Behind a motor's stator, this housing holds brake, rear bearing and power connector against coolant splash. From the shaft axis at its front face (x across, y up, z rearward, mm), it meets the 55-square stator's 50 bore, 1.5 deep, M3 tie screws at (±24,13.5) and (±13.5,−24) and a 3 mm dowel at (24,−13.5); end windings with their board and socket, 46.8 across and reaching z 17; a 38-wide brake with a 41-wide collar, seated at z 49, with M2.5 screws at radius 16, 30/150/270°, and a 3 mm pin at 0°; and a 26 × 8 bearing carrying 36 N, standing out 0.25 at z 58.5, its retainer's M2.5 screws at radius 16, 90/210/330°. Behind come an encoder housing (bore 38, stop at z 56.5, M2.5 at (±14.6,22.2) and (±6.3,−22), 4 mm lead duct at (0,26.5)) and, at y 31.5, z 17.7, a 28-square connector on M3 screws 22.6 apart, taking 8 N m, with an M3 earth screw under it at (6.3,27.6), z 22; 12,000 yearly.

With this many faces and pockets, 12,000 a year justify a die. A380 is cast with three slides, then turned, milled and drilled.

Alignment decides the machining: the front spigot, brake seat and bearing bore are turned in one chucking. A single bore of 25.99 mm runs through the 9.5 mm wall and centres both brake pilot and bearing. The rear spigot is 37.96 mm, and a 41.2 mm land round it stops the encoder housing and so sets the gasket's squeeze.

The tie screws' heads sit at z 47.5 in open corner channels, where a key reaches them from behind. The brake room is squared off at top and sides, and blind pockets core out the upper corners and roof, which would otherwise be thick. The connector's opening, 21.7 mm across at the face, leaves a ledge in one quarter for the earth screw. Its base threads are 5 mm deep.

The part in build123d (millimetres):

```python
"""Brake housing."""

import math
from collections import namedtuple
from build123d import *

SIDE = 55
HALF = SIDE / 2
NOTCH = 18  # the corner notches, which let a key reach the mounting screws, begin here
NOTCH_R = 3
EDGE_R, BLEND = 1.2, 0.8  # cast edges along the shaft, and across it
TOP = 31.5  # connector face above the shaft
LONG_DRAFT = 0.7
CORE_DRAFT = 2.2
LONG_CORE_DRAFT = 1.4
STOCK = 0.4  # left on cast faces that are machined
LEAD = 0.4  # lead-in of bores and seats
PITCH = {2.5: 0.45, 3: 0.5}
CLEAR = {2.5: 2.9, 3: 3.4}
SHIELD_L = 26
ROOM_D = 48.2  # room for the end windings
REGISTER_D, REGISTER_L, REGISTER_PLAY = 50, 1.2, 0.04  # spigots of shield and brake housing in the stack, each turned with its bearing seat
Bearing = namedtuple("Bearing", "bore outside width inner_ring outer_ring")
REAR_BEARING = Bearing(10, 26, 8, 15.1, 15.7)  # 6000 C3, locating
SHEET, STATOR_SHEETS = 0.5, 102
STACK_L = SHEET * STATOR_SHEETS  # length of the stator's stack, which places this housing along the motor
RIB = 0.15  # every second sheet stands back by this, which ribs the stack
TIE_OUT, TIE_IN = 24, 13.5
TIES = [(TIE_OUT, TIE_IN), (-TIE_OUT, TIE_IN), (TIE_IN, -TIE_OUT), (-TIE_IN, -TIE_OUT)]
STACKING_HOLES = [(TIE_OUT, -TIE_IN), (-TIE_OUT, -TIE_IN)]  # for the pins of the bonding fixture
DOWEL, SPRING_PIN = STACKING_HOLES
DOWEL_D = 3
DOWEL_IN = 5
DOWEL_PLAY = 0.1
DOWEL_FIT = 0.02
HOUSING_X = SHIELD_L + STACK_L
HOUSING_L = 55.5
STEP_L, SEAM = 2, 0.6  # its front end has the outline of the stack, with a rebate at the seam
BOX_END = 34.3  # the upper corners are full as far as this
FOOT = (20.4, -19.4)  # its lower corners are notched less deeply than the stack's
LOFT, LOFT_WING, LOFT_L = (15.8, 23.8), (25.2, 10.6), 44
ROOF_SAVER, ROOF_SAVER_AT, ROOF_SAVER_L = (10, 4.6), (9.5, 27.3), 13
REGISTER_ARCS = [(212, 328), (30, 47), (133, 150)]  # the spigot stands where the room is round
SAVER, SAVER_AT, SAVER_L = (6.4, 10.6), (21.8, 24.6), 27
RECESS, RECESS_RIM = 0.6, 1.8
TIE_SEAT, TIE_ROOM = 47.5, 3.3
WALL_Z = 49  # front of the bearing wall
SPIGOT_D, SPIGOT_L, SPIGOT_PLAY = 38, 3, 0.04
REAR_SEAT_D = REAR_BEARING.outside - 0.01  # M6; one bore through the wall centres both the bearing and the brake
LAND_D = 41.2  # the encoder housing seats on this land, which sets the squeeze of its gasket
BRAKE_SEAT_D = 38.6
REAR_FACE = HOUSING_L + SPIGOT_L
WALL_SCREW_R = 16  # brake and retainer screws take turns on this circle
DUCT, DUCT_D = (0, 26.5), 4  # through the roof, from one connector's opening to the other's; it passes the sensor leads with their contacts
POWER_X, POWER_WAY_D = 94.7, 21
EARTH, EARTH_Y, EARTH_LEDGE = (6.3, 99), 27.6, (3.2, 95.5)  # earth screw on a ledge under the connector
SEAM_GAP = 1
WINDOW = (14.6, 22.2)
WINDOWS = [WINDOW, (-WINDOW[0], WINDOW[1])]
FLOOR_SCREWS = [(6.3, -22), (-6.3, -22)]
SHAFT_BREAK = 0.3
Connector = namedtuple("Connector", "x side holes screw screw_l d height barrel field swing turns pin pins")
POWER = Connector(POWER_X, 28, 22.6, 3, 8, 25.8, 15.5, 25, 17, -32, (-270, 0), 2, [(4.8, 30 + 60 * k) for k in range(6)])
BASE_SEAT = 3.8
LOW = (Align.CENTER, Align.CENTER, Align.MIN)
HIGH = (Align.CENTER, Align.CENTER, Align.MAX)


def tan(degrees):
    return math.tan(math.radians(degrees))


def polar(radius, degrees):
    return radius * math.cos(math.radians(degrees)), radius * math.sin(math.radians(degrees))


def mirrored(half):
    """The corners of a symmetric outline, from those of its right half."""
    return half + [(-x, y, r) for x, y, r in reversed(half)]


def rounded(corners, plane=Plane.XY):
    """A sketch through corners (x, y, radius)."""
    with BuildSketch() as sketch:
        Polygon(*[c[:2] for c in corners], align=None)
        for x, y, r in corners:
            if r:
                fillet(sketch.vertices().sort_by_distance((x, y, 0))[0], r)
    face = sketch.face()
    return plane * (face if face.normal_at().Z > 0 else -face)


def section(*points):
    """Half a section (radius, z), to be revolved about z."""
    return rounded([(*p, 0)[:3] for p in points], Plane.XZ)


def sector(inner, outer, start, end):
    with BuildSketch() as sketch:
        with BuildLine():
            arcs = [CenterArc((0, 0), r, start, end - start) for r in (inner, outer)]
            Line(arcs[0] @ 0, arcs[1] @ 0)
            Line(arcs[0] @ 1, arcs[1] @ 1)
        make_face()
    return sketch.sketch


def cross(half=HALF, notch=NOTCH, top=None):
    """The square with notched corners that runs through the motor."""
    top = top or half
    return mirrored([(notch, -half, EDGE_R), (notch, -notch, NOTCH_R), (half, -notch, EDGE_R),
                     (half, notch, EDGE_R), (notch, notch, NOTCH_R), (notch, top, EDGE_R + (top > half) * STOCK * 2)])


def drill_depth(d, depth):
    return depth + 1.6 * PITCH[d]


def tapped(d, depth):
    """A blind thread and its tap drill, downward from z = 0."""
    with BuildPart() as hole:
        Cylinder(d / 2, depth, align=HIGH)
        Cylinder((d - PITCH[d]) / 2, drill_depth(d, depth), align=HIGH)
    return hole.part


def square(side):
    return [(i * side / 2, j * side / 2) for i, j in ((1, 1), (-1, 1), (-1, -1), (1, -1))]


def top_plane(z, y=TOP):
    """The connector face of a housing; its x runs along the shaft."""
    return Plane((0, y, z), x_dir=(0, 0, 1), z_dir=(0, 1, 0))


BRAKE_SCREWS = [polar(WALL_SCREW_R, 30 + 120 * k) for k in range(3)]
RETAINER_SCREWS = [polar(WALL_SCREW_R, 90 + 120 * k) for k in range(3)]
BRAKE_PIN = (WALL_SCREW_R, 0)
JOINT_THREAD = 5.5
RETAINER_THREAD = 5.5
EARTH_THREAD = 7


def base_thread(c):
    return c.screw_l - BASE_SEAT + 1.6 * PITCH[c.screw]


def rough_spigot(d, z, length):
    """A spigot as cast, with stock, draft and a fillet at its root."""
    r = d / 2 + STOCK
    return section((0, z - length / 3), (r + 1.2, z - length / 3), (r + 1.2, z), (r + 0.2, z, 0.8), (r, z + length), (0, z + length))


def metal_saver(size, depth):
    """A blind pocket that thins a heavy place, downward from z = 0."""
    with BuildPart() as saver:
        with BuildSketch():
            RectangleRounded(*size, 2)
        extrude(amount=-depth, taper=CORE_DRAFT - 0.2)
        fillet(saver.faces().sort_by(Axis.Z)[0].edges(), 0.7)
    return saver.part


def register(face, way):
    """(radius, z) of a spigot in the stack, from its end to the joint face at that z."""
    r, end = (REGISTER_D - REGISTER_PLAY) / 2, face + way * REGISTER_L
    return [(r - SHAFT_BREAK, end), (r, end - way * SHAFT_BREAK), (r, face)]


CAST_TOP = TOP + STOCK / 2 + HOUSING_L * tan(LONG_DRAFT)
HOUSING_PARTING, CORES_MEET = STEP_L + BLEND, (WALL_Z + REAR_FACE) / 2


def housing_core():
    """Room for the end windings, the board and the brake, and the rough bearing seat behind it."""
    mouth, seat = -REGISTER_L - STOCK, REAR_BEARING.outside / 2 - STOCK
    floor_r = ROOM_D / 2 - (WALL_Z + REGISTER_L) * tan(LONG_CORE_DRAFT)
    with BuildPart() as core:
        revolve(section((0, mouth), (ROOM_D / 2, mouth), (floor_r, WALL_Z - STOCK, 1), (seat, WALL_Z - STOCK), (seat - 0.35, CORES_MEET), (0, CORES_MEET)), Axis.Z)
        # squared off at the top and the sides, to thin the walls there
        for corners in ([(LOFT[0], 0, 1.5), (*LOFT, 2)], [(LOFT_WING[0], -LOFT_WING[1], 2), (*LOFT_WING, 2)]):
            extrude(rounded(mirrored(corners), Plane.XY.offset(-STOCK)), LOFT_L, taper=LONG_CORE_DRAFT)
    with BuildPart() as rear:
        revolve(section((0, CORES_MEET), (seat - 0.35, CORES_MEET), (seat, REAR_FACE + STOCK), (0, REAR_FACE + STOCK)), Axis.Z)
    return core.part, rear.part


def power_way():
    """The opening under the power connector, with a ledge in one quarter for the earth screw."""
    face = top_plane(POWER_X - HOUSING_X, CAST_TOP)
    ledge_x, ledge_y = EARTH_LEDGE[1] - POWER_X, EARTH_LEDGE[0]
    with BuildPart() as way:
        with BuildSketch(face):
            Circle(POWER_WAY_D / 2 + 0.4)
        extrude(amount=TOP / 2 - CAST_TOP, taper=CORE_DRAFT)
        ledge = [(ledge_x, ledge_y, 1.5), (SIDE, ledge_y, 0), (SIDE, SIDE, 0), (ledge_x, SIDE, 0)]
        extrude(rounded(ledge, top_plane(POWER_X - HOUSING_X, EARTH_Y)), -TOP / 2, taper=-CORE_DRAFT, mode=Mode.SUBTRACT)
    return way.part


def housing_recess(side):
    """The sunk field in the wall of an upper rear corner."""
    with BuildPart() as recess:
        z0, z1, y0 = BOX_END + 0.3, HOUSING_L - RECESS_RIM, NOTCH + NOTCH_R
        with BuildSketch(Plane((side * (NOTCH - RECESS), (y0 + TOP - 2) / 2, (z0 + z1) / 2), x_dir=(0, 0, 1), z_dir=(side, 0, 0))):
            RectangleRounded(z1 - z0 - 1, TOP - 2 - y0, 1)
        extrude(amount=RECESS + 0.4, taper=-20)
    return recess.part


def housing_casting():
    parting, long = Plane.XY.offset(HOUSING_PARTING), HOUSING_L + STOCK - HOUSING_PARTING
    lower = [(FOOT[0], -HALF, 2), (*FOOT, 1), (HALF, FOOT[1], 1.5)]
    wall, full = NOTCH + long * tan(LONG_DRAFT), mirrored(lower + [(HALF, CAST_TOP, 2.4)])
    with BuildPart() as casting:
        extrude(rounded(full, parting), BOX_END - HOUSING_PARTING, taper=LONG_DRAFT)
        fillet(casting.faces().sort_by(Axis.Z)[-1].edges(), BLEND)
        extrude(rounded(full, parting), -BLEND, taper=4)
        fillet(casting.faces().sort_by(Axis.Z)[0].edges(), BLEND - 0.1)
        extrude(rounded(mirrored(lower + [(HALF, wall, 1.5), (wall, wall, NOTCH_R - 1), (wall, CAST_TOP, 2.4)]), parting), long, taper=LONG_DRAFT)
        extrude(rounded(cross(HALF - RIB, NOTCH), parting), SEAM - HOUSING_PARTING, taper=3)
        extrude(rounded(cross(HALF - SEAM, NOTCH - SEAM), Plane.XY.offset(SEAM)), -SEAM - STOCK, taper=4)
        for arc in REGISTER_ARCS:
            extrude(Plane.XY.offset(-STOCK) * sector(ROOM_D / 2 - 1, REGISTER_D / 2 + STOCK + 0.1, *arc), -REGISTER_L, taper=4)
        # channels for the heads of the tie screws and their key
        for x, y in TIES:
            out_x, out_y = math.copysign(1, x), math.copysign(1, y)
            x0, y0, x1, y1 = x - out_x * TIE_ROOM, y - out_y * TIE_ROOM, out_x * (HALF + 1), out_y * (HALF + 1 if y < 0 else wall + 1)
            extrude(rounded([(x0, y0, TIE_ROOM), (x1, y0, 0), (x1, y1, 0), (x0, y1, 0)], Plane.XY.offset(HOUSING_L + STOCK)),
                    TIE_SEAT - HOUSING_L - STOCK, taper=CORE_DRAFT, mode=Mode.SUBTRACT)
        revolve(rough_spigot(LAND_D, HOUSING_L + STOCK, SEAM_GAP), Axis.Z)
        revolve(rough_spigot(SPIGOT_D, HOUSING_L + STOCK + SEAM_GAP, SPIGOT_L - SEAM_GAP), Axis.Z)
        # the full upper corners and the roof are cored out from behind
        with Locations(*[(side * SAVER_AT[0], SAVER_AT[1], BOX_END) for side in (1, -1)]):
            add(metal_saver(SAVER, SAVER_L), mode=Mode.SUBTRACT)
        with Locations(*[(side * ROOF_SAVER_AT[0], ROOF_SAVER_AT[1], HOUSING_L + STOCK) for side in (1, -1)]):
            add(metal_saver(ROOF_SAVER, ROOF_SAVER_L), mode=Mode.SUBTRACT)
        add([*housing_core(), power_way(), housing_recess(1), housing_recess(-1)], mode=Mode.SUBTRACT)
    return casting.part


HOUSING_BORE = [(REAR_SEAT_D / 2 + LEAD, WALL_Z), (REAR_SEAT_D / 2, WALL_Z + LEAD), (REAR_SEAT_D / 2, REAR_FACE - LEAD), (REAR_SEAT_D / 2 + LEAD, REAR_FACE)]
DUCT_L = HOUSING_X + HOUSING_L - POWER_X - POWER_WAY_D / 2 + 1
SPIGOT_R = (SPIGOT_D - SPIGOT_PLAY) / 2
HOUSING_END = [(SPIGOT_R - LEAD, REAR_FACE), (SPIGOT_R, REAR_FACE - LEAD), (SPIGOT_R, HOUSING_L + SEAM_GAP), (LAND_D / 2, HOUSING_L + SEAM_GAP), (LAND_D / 2, HOUSING_L)]

with BuildPart() as housing:
    add(housing_casting())
    revolve(section((0, -REGISTER_L), *register(0, -1), (SIDE, 0), (SIDE, -SIDE), (0, -SIDE)), Axis.Z, mode=Mode.SUBTRACT)
    split(bisect_by=top_plane(0), keep=Keep.BOTTOM)
    revolve(section((0, REAR_FACE), *HOUSING_END, (SIDE, HOUSING_L), (SIDE, 2 * SIDE), (0, 2 * SIDE)), Axis.Z, mode=Mode.SUBTRACT)
    Cylinder(BRAKE_SEAT_D / 2, WALL_Z, align=LOW, mode=Mode.SUBTRACT)
    revolve(section((0, WALL_Z), *HOUSING_BORE, (0, REAR_FACE)), Axis.Z, mode=Mode.SUBTRACT)
    with Locations(*TIES):
        Hole(CLEAR[3] / 2, TIE_SEAT + 0.1)
    with Locations(DOWEL):
        Hole((DOWEL_D - DOWEL_FIT) / 2, DOWEL_IN)
    with Locations(Plane.XY.offset(HOUSING_L)):
        with Locations(*WINDOWS, *FLOOR_SCREWS):
            add(tapped(2.5, JOINT_THREAD), mode=Mode.SUBTRACT)
        with Locations(DUCT):
            Hole(DUCT_D / 2, DUCT_L)
    with Locations(Plane.XY.offset(REAR_FACE)):
        with Locations(*BRAKE_SCREWS):
            Hole(CLEAR[2.5] / 2, REAR_FACE - WALL_Z + 1)
        with Locations(BRAKE_PIN):
            Hole((DOWEL_D + DOWEL_PLAY) / 2, REAR_FACE - WALL_Z + 1)
        with Locations(*RETAINER_SCREWS):
            add(tapped(2.5, RETAINER_THREAD), mode=Mode.SUBTRACT)
    with Locations(top_plane(POWER_X - HOUSING_X)):
        with Locations(*square(POWER.holes)):
            add(tapped(POWER.screw, base_thread(POWER)), mode=Mode.SUBTRACT)
    with Locations(top_plane(EARTH[1] - HOUSING_X, EARTH_Y)):
        with Locations((0, EARTH[0])):
            Cylinder(3 / 2, EARTH_THREAD, align=HIGH, mode=Mode.SUBTRACT)

result = housing.part
```
